In the face of a tap's push button is a 14 mm hole, 4 mm deep, with a screw head and its washer in it, together 9 mm across and 2.65 mm high. This cap hides them, and it is held only by a 13 x 1.5 mm O-ring in a 15.9 mm groove, centred 2 mm above the hole's floor. Caretakers must be able to lift it with a small screwdriver but children not with their fingers, air must escape from behind it as it is pushed in, and it is touched at every press; 3,000 are needed a year.

The cap is a plug turned from 316 bar and polished, since it is the face that gets touched. It is 13.9 mm across, an easy fit in the hole, and stands 1.2 mm proud.

A 13.3 mm neck, 1.5 mm wide, lies level with the O-ring's groove. The ring is squeezed by 13% there: a catch, not a seal. A tapered lead, 0.5 mm over 1 mm, spreads the ring as the cap is pushed in.

A hollow, 9.5 mm wide and 3 mm deep, clears the screw and washer and leaves a 2.2 mm top. One milled notch, 1.5 mm wide and about 1 mm deep, runs up the side and ends 0.6 mm above the button's face. It takes a screwdriver's tip, is too small for a finger, and lets air out past the ring as the cap goes in.

The model, in OpenSCAD:

```openscad
// Button cap.

$fn = 96;

eps = 0.01;

CAP_D = 14;
CAP_PROUD = 1.2;
CAP_EDGE = 0.25;
// one notch takes a small screwdriver, and vents the cap
PRY_W = 1.5;
PRY_DEPTH = 1;
PRY_H = 0.6;
CAP_SEAT_L = 4;
CAP_PLAY = 0.1;
CAP_HOLLOW_D = 9.5;
CAP_HOLLOW_L = 3;
CAP_GROOVE_AT = 2;
CAP_NECK_D = 13.3;
CAP_NECK_W = 1.5;
CAP_LEAD = 0.5;
CAP_LEAD_L = 1;

cap_r = (CAP_D - CAP_PLAY) / 2;
cap_h = CAP_SEAT_L + CAP_PROUD;

// half section of the outside: lead-in, ring groove and top edge
profile = [
    [0, 0],
    [cap_r - CAP_LEAD, 0],
    [cap_r, CAP_LEAD_L],
    [cap_r, CAP_GROOVE_AT - CAP_NECK_W / 2],
    [CAP_NECK_D / 2, CAP_GROOVE_AT - CAP_NECK_W / 2],
    [CAP_NECK_D / 2, CAP_GROOVE_AT + CAP_NECK_W / 2],
    [cap_r, CAP_GROOVE_AT + CAP_NECK_W / 2],
    [cap_r, cap_h - CAP_EDGE],
    [cap_r - CAP_EDGE, cap_h],
    [0, cap_h],
];

module cap() {
    rotate_extrude() polygon(profile);
}

module hollow() {
    translate([0, 0, -eps])
        cylinder(d = CAP_HOLLOW_D, h = CAP_HOLLOW_L + eps);
}

module notch() {
    translate([0, CAP_D / 2, -eps])
        linear_extrude(CAP_SEAT_L + PRY_H + eps)
            hull()
                for (s = [-1, 1])
                    translate([0, s * (PRY_DEPTH - PRY_W / 2)])
                        circle(d = PRY_W);
}

difference() {
    cap();
    hollow();
    notch();
}
```
